- Shelf and bay lining of a robot cleaner's dock, near 230 V. Datum: floor, middle of the dock's back; (x, y), front negative.
- Housing: 331 wide inside, y −203 to −3; ledge at z 145, screws x ±40, ±120, y −196.
- Base: top z 20; posts to z 135 at (±148, −22), (±112, −18).
- Feet at z 155: supply (−133/−19, −160), pump (66/110, −104), heater (90/134, −62), valve (96/140, −24), dryer (45/77, −39), board (−131/−23, −108/−62), contacts (±22, −31), nozzle (−40, −30); the last two reach down, at y −53 to −40 and −61 to −40.
- Pad dryer's outlet: x 32–90, y −32 to −8, ending z 46.
- Waste vessel on z 148: screws (60/120, −156).
- Riser Ø28 (0, −20); water tubes Ø6.35 end at (±66, −42.5), z 136; their water must be led down to z 53.
- Leads and hose: (−50, −22), (−8, −60), (54, −51).
- Beacon window: x ±63, y −78 to −71, z 117–145.
- Robot's tail reaches y −45.
- Leaks must reach the tray around (66, −114), radius 67, not board or supply.
- Load 13 N; 300,000 yearly.

Mains units stand on this piece, so it is flame-retardant PC-ABS. Shelf, bay wall and all posts come from one mould that opens vertically.

The shelf is 3 mm thick and rests on the ledge in front and four posts behind. Over that 175 mm span, 13 N gives 13 × 175/8 = 284 N mm, or 0.6 MPa across its width. Screw posts rise 7 mm, which keeps the units' feet out of a puddle.

A rib at x −11, also 7 mm high, holds back leaks from board and supply. It runs from the front to the riser's rim, which is joined to the one at the rear edge. On the wet side a 5 mm weep hole at (80, −58) drains into the tray. The dryer's opening lies 6 mm from the valve's nearer screw, the weep hole 38 mm: on a plain shelf, water would run down behind the bay wall, down the charging contacts, or off the shelf's edge, and miss the tray. Rims 1.2 mm thick prevent that. They are 5 mm high round the shelf and the openings for dryer and contacts, and 7 mm round those for the riser and the leads at (−50, −22) and (−8, −60). The front rim runs at y −191, because the status lamp in the housing's front reaches back to y −200, only 2.5 mm above the shelf. The nozzle's slot has no rim, so that nothing collects under board and supply.

Under 5 mm of water the weep hole alone passes 0.6 × 19.6 mm² × 313 mm/s = 3700 mm³/s, or 0.22 l/min. A leak too fast for the drains, as from a burst tube, still spills over the 5 mm rims and misses the tray; the rib, 2 mm higher, keeps it from board and supply.

The bay wall hangs from the shelf to 0.3 mm above the base. It is 1.4 mm thick at its foot and runs round behind the robot's tail at y −38. Two openings low in it let the dryer's air through to the pads. Pipes moulded below the shelf take the ends of the water tubes and lead the water down to z 53.

The model, in CadQuery:

```python
"""Inner frame."""

import math
import cadquery as cq

DOCK_WALL = 3
DRAFT = 0.6
BOSS, PILOT, CLEAR = 6, 2.3, 3.2  # for ST2.9 thread-forming screws
SMALL_BOSS = 4.6
SMALL_PILOT = 1.75
GATE_WELL, GATE_ROOM = 9, 0.6  # room for the stubs of gates
PAD_X = 66
CONTACT_X = 22
FILL_AT = (-40, 62)
FACE_Y = -206
POST_Y = -157
SHELF = 145
SHELF_TOP = 148
SHELF_POST = 155
BASE_TOP = 20
BEACON_X = 63
BEACON_Z = 117
BASE_POSTS, BASE_POST_TOP = [(148, -22), (-148, -22), (112, -18), (-112, -18)], 135
LEDGE_POSTS = [(x, -196) for x in (-120, -40, 40, 120)]
RISER_Y = -20
RISER_D = 28
SPOUT_Y = -42.5
SPOUT_FOOT = 53
TUBE = 6.35  # 1/4 inch PE tube, in push fittings
DRYER, DRYER_POSTS = (32, 90, -32, -8), [(45, -39), (77, -39)]
WASTE_POSTS = [(60, -156), (120, -156)]
WASTE_GATE = (90, -156)
POWER_AT, POWER_EAR = (-76, -160), 57
DRAIN_AT, HEATER_AT, VALVE_AT, UNIT_EAR = (88, -104), (112, -62), (118, -24), 22
DOCK_BOARD = (-135, -19, -112, -58)
DOCK_BOARD_POSTS = [(x, y) for x in (DOCK_BOARD[0] + 4, DOCK_BOARD[1] - 4) for y in (DOCK_BOARD[2] + 4, DOCK_BOARD[3] - 4)]
LEAF_POST_Y = -31
LEAF_WIDE = 7
NOZZLE_POST_Y = -30
SHELF_HOLES = [(54, -51, 6), (80, -58, 5)]  # drain hose and a weep hole, both over the tray
LEAD_HOLES = [(-50, -22, 8), (-8, -60, 6)]  # level lead, beacon lead
DAM_X = -11  # a rib here holds leaks back from supply and board, as far as the riser's rim
RIM, RIM_TOP, RIM_Y = 1.2, 153, -191  # rims keep leaks on the shelf; the front one stays behind the status lamp


def lean(a, b, draft):
    """How far a drafted face moves between two levels."""
    return abs(b - a) * math.tan(math.radians(draft))


def pins(sites, d, a, b):
    return cq.Workplane("XY", origin=(0, 0, a)).pushPoints(sites).circle(d / 2).extrude(b - a)


def cones(sites, d, a, b, draft):
    """Discs at level a, drawn to level b; draft narrows them on the way."""
    cone = cq.Solid.makeCone(
        d / 2, d / 2 - lean(a, b, draft), abs(b - a), cq.Vector(0, 0, a), cq.Vector(0, 0, b - a)
    )
    return cq.Workplane("XY").pushPoints(sites).eachpoint(lambda loc: cone.moved(loc))


def block(x0, x1, y0, y1, a, b, draft=0.0, r=0, grow=0.0):
    """A rectangle at level a, drawn to level b; draft narrows it on the way."""
    if draft < 0:  # drawn from its wide end, which keeps the corners sharp
        grow += lean(a, b, -draft)
        a, b, draft = b, a, -draft
    outline = cq.Sketch().rect(abs(x1 - x0) + 2 * grow, abs(y1 - y0) + 2 * grow)
    if r:
        outline = outline.vertices().fillet(r + grow)
    return (
        cq.Workplane("XY", origin=((x0 + x1) / 2, (y0 + y1) / 2, a))
        .placeSketch(outline)
        .extrude(b - a, taper=draft)
    )


def bosses(sites, d, root, tip):
    return cones(sites, d, tip, root, -DRAFT)


def both(x, y):
    return [(x, y), (-x, y)]


def ears(at, apart):
    return [(at[0] - apart, at[1]), (at[0] + apart, at[1])]


def bay(grow, a, b, draft):
    x, corner, back, r = 163.8 + grow, 136 + grow * 0.8, -38 + grow, 70 + grow
    points = [(-x - 2.3, POST_Y - 10), (x + 2.3, POST_Y - 10), (corner, back), (-corner, back)]
    outline = cq.Sketch().polygon(points + points[:1]).vertices(">Y").fillet(r)
    return cq.Workplane("XY", origin=(0, 0, a)).placeSketch(outline).extrude(b - a, taper=draft)


def shelf_posts():
    large = DRYER_POSTS + ears(POWER_AT, POWER_EAR) + [p for at in (DRAIN_AT, HEATER_AT, VALVE_AT) for p in ears(at, UNIT_EAR)]
    small = DOCK_BOARD_POSTS + both(CONTACT_X, LEAF_POST_Y) + [(FILL_AT[0], NOZZLE_POST_Y)]
    return large, small


large, small = shelf_posts()

frame = block(-165.2, 165.2, FACE_Y + DOCK_WALL + GATE_ROOM, -DOCK_WALL - 0.4, SHELF, SHELF_TOP, r=2)
frame = frame.cut(cones([WASTE_GATE], GATE_WELL, SHELF_TOP, SHELF_TOP - GATE_ROOM, 30))  # clears the waste chamber's gate

# Wall round the bay, thicker towards the shelf
foot, wall_draft = BASE_TOP + 0.3, 0.52
wall_end = POST_Y + 2.4
wall_room = (
    cq.Workplane("YZ")
    .polyline([(wall_end, foot), (0, foot), (0, SHELF), (wall_end - lean(foot, SHELF, wall_draft), SHELF)])
    .close()
    .extrude(200, both=True)
)
wall = bay(1.4, foot, SHELF, -wall_draft).cut(bay(0, foot, SHELF, wall_draft)).intersect(wall_room)
frame = frame.union(wall)

# Brows under the shelf, from the beacon to the wall
brow_end = BEACON_X + 0.3
brow_room = (
    cq.Workplane("XZ")
    .polyline([(brow_end, BEACON_Z), (200, BEACON_Z), (200, SHELF), (brow_end - lean(BEACON_Z, SHELF, DRAFT), SHELF)])
    .close()
    .extrude(150)
)
brow = (
    cones([(22, -248)], 350, BEACON_Z, SHELF, -DRAFT)
    .cut(cones([(22, -248)], 346.8, BEACON_Z, SHELF, DRAFT))
    .intersect(brow_room)
    .intersect(bay(0.7, BEACON_Z, SHELF, -DRAFT))
)
frame = frame.union(brow).union(brow.mirror("YZ"))

# Posts and openings for what stands on it
frame = (
    frame.union(bosses(large + LEDGE_POSTS, BOSS, SHELF + 1, SHELF_POST))
    .union(bosses(small, SMALL_BOSS, SHELF + 1, SHELF_POST))
    .union(bosses(BASE_POSTS, BOSS + 1, SHELF + 1, BASE_POST_TOP))
)

# Rims leave leaks only the ways into the tray; those of riser and leads are as high as the rib
passages = [(0, RISER_Y, RISER_D + 0.6)] + LEAD_HOLES
leaf_slots = [(x - LEAF_WIDE / 2 - 0.3, x + LEAF_WIDE / 2 + 0.3, -53, -39.8) for x in (CONTACT_X, -CONTACT_X)]
dam = [
    (DAM_X - 0.8, DAM_X + 0.8, FACE_Y + 5, RISER_Y),
    (-7, 7, RISER_Y, -DOCK_WALL - 1.2),  # joins the riser's rim to the rear one
]
for x, y, d in passages:
    frame = frame.union(bosses([(x, y)], d + 2 * RIM, SHELF + 1, SHELF_POST))
for rib in dam:
    frame = frame.union(block(*rib, SHELF_POST, SHELF + 1, -DRAFT))
frame = frame.union(block(*DRYER, RIM_TOP, SHELF + 1, -DRAFT, r=3, grow=0.3 + RIM))
for slot in leaf_slots:
    frame = frame.union(block(*slot, RIM_TOP, SHELF + 1, -DRAFT, grow=RIM))
edge = (-165.2, 165.2, RIM_Y, -DOCK_WALL - 0.4)
edge_rim = block(*edge, RIM_TOP, SHELF + 1, -DRAFT, r=2, grow=-0.1).cut(
    block(*edge, RIM_TOP, SHELF + 1, DRAFT, r=2, grow=-0.1 - RIM)
)
frame = frame.union(edge_rim)

frame = frame.union(bosses(both(PAD_X, SPOUT_Y), TUBE + 3.4, SHELF + 1, SPOUT_FOOT))
frame = frame.cut(cones(both(PAD_X, SPOUT_Y), TUBE + 0.15, SPOUT_FOOT, SHELF_TOP, -DRAFT))
frame = frame.cut(cones([(0, RISER_Y)], RISER_D + 4.2, SHELF, SHELF + 1.8, 45))  # leads the riser in
frame = (
    frame.cut(pins(large, PILOT, SHELF_POST, SHELF + 1.5))
    .cut(pins(small, SMALL_PILOT, SHELF_POST, SHELF + 1.5))
    .cut(pins(LEDGE_POSTS, PILOT, SHELF, SHELF_POST))
    .cut(pins(BASE_POSTS, PILOT, BASE_POST_TOP, SHELF + 1))
)

# Holes go up through the rims
for x, y, d in passages + SHELF_HOLES:
    frame = frame.cut(cones([(x, y)], d, SHELF, SHELF_POST, -DRAFT))
frame = frame.cut(cones(WASTE_POSTS, CLEAR, SHELF, SHELF_POST, -DRAFT))
frame = frame.cut(block(*DRYER, SHELF, SHELF_POST, -DRAFT, r=3, grow=0.3))
fill_slot = (FILL_AT[0] - 4.7, FILL_AT[0] + 4.7, -62, -39.8)
for slot in leaf_slots + [fill_slot]:  # close slots set nozzle and contacts straight
    frame = frame.cut(block(*slot, SHELF, SHELF_POST, -DRAFT))

# Vents
vents = (
    cq.Workplane("XZ")
    .workplane(offset=33)
    .pushPoints(both(61, (BASE_TOP - 1 + 44) / 2))
    .rect(50, 44 - (BASE_TOP - 1))
    .extrude(9)
)
frame = frame.cut(vents)

result = frame
```
